- Presses the load wire onto its copper terminal in a fused switch. There is one for each of three poles: 6,000 a year.
- The wire is 12 AWG (2.05 mm) or 10 AWG (2.6 mm), bared and looped once round the terminal screw.
- Datum: the axis of that M5 screw, whose head is 9.5 mm across, and the top of the terminal, a flat copper strap 16 mm wide.
- The loop must not creep out sideways as the screw is tightened.
- Room: a fuse clip's end stop stands 12 mm from the axis, along the strap.
- The strap carries the 30 A; this part only has to press.
- Indoors. The electrician loosens and tightens it whenever the load is rewired.

A bare screw head pushes a wire loop outwards as it turns. This clamp sits between head and wire and has a lip down each side, so the loop stays under it.

The largest loop, 10 AWG round an M5 screw, is 5 + 2 × 2.6 = 10.2 mm across. The flat underside is 10.7 mm wide between its bends, so the whole loop lies under it. The lips slope down by 1.4 mm. That is less than the thinner wire's 2.05 mm, so they never reach the strap first and all the screw's force goes into the wire. Their lower edges are 15.6 mm apart and stay over the 16 mm strap.

Along the strap the clamp is 15 mm long, 7.5 each side of the screw, which keeps it clear of the fuse clip's stop.

It is 1.5 mm C260, a brass that bends well and is stiff enough to press evenly. At 6,000 a year a progressive die pierces, bends and parts it. Tin matches the tinned strap.

The part in CadQuery (millimetres):

```python
"""Wire clamp. Presses a 12 or 10 AWG wire, looped round its screw, onto the strap; its lips keep the loop in."""

from math import atan2, cos, sin, tan
import cadquery as cq

M5_HOLE = 5.5
COPPER = 1.5
SADDLE_H = 2.9

slope = atan2(SADDLE_H - COPPER, 7.8 - 5.8)  # of the lips, below the horizontal

# right half of the bent strip, from the inside corner round to the outside one
leg = [
    (5.8, SADDLE_H - COPPER),
    (7.8, 0),
    (7.8 + COPPER * sin(slope), COPPER * cos(slope)),
    (5.8 + COPPER * tan(slope / 2), SADDLE_H),
]

saddle = (
    cq.Workplane("XZ")
    .polyline(leg + [(-x, z) for x, z in reversed(leg)])
    .close()
    .extrude(15 / 2, both=True)
)

# inside, then outside of the bends
saddle = saddle.edges("|Y").edges(">>Z[-2]").fillet(COPPER)
saddle = saddle.edges("|Y").edges(">Z").fillet(2 * COPPER)

saddle = saddle.faces(">Z").workplane(origin=(0, 0, 0)).hole(M5_HOLE)

result = saddle
```
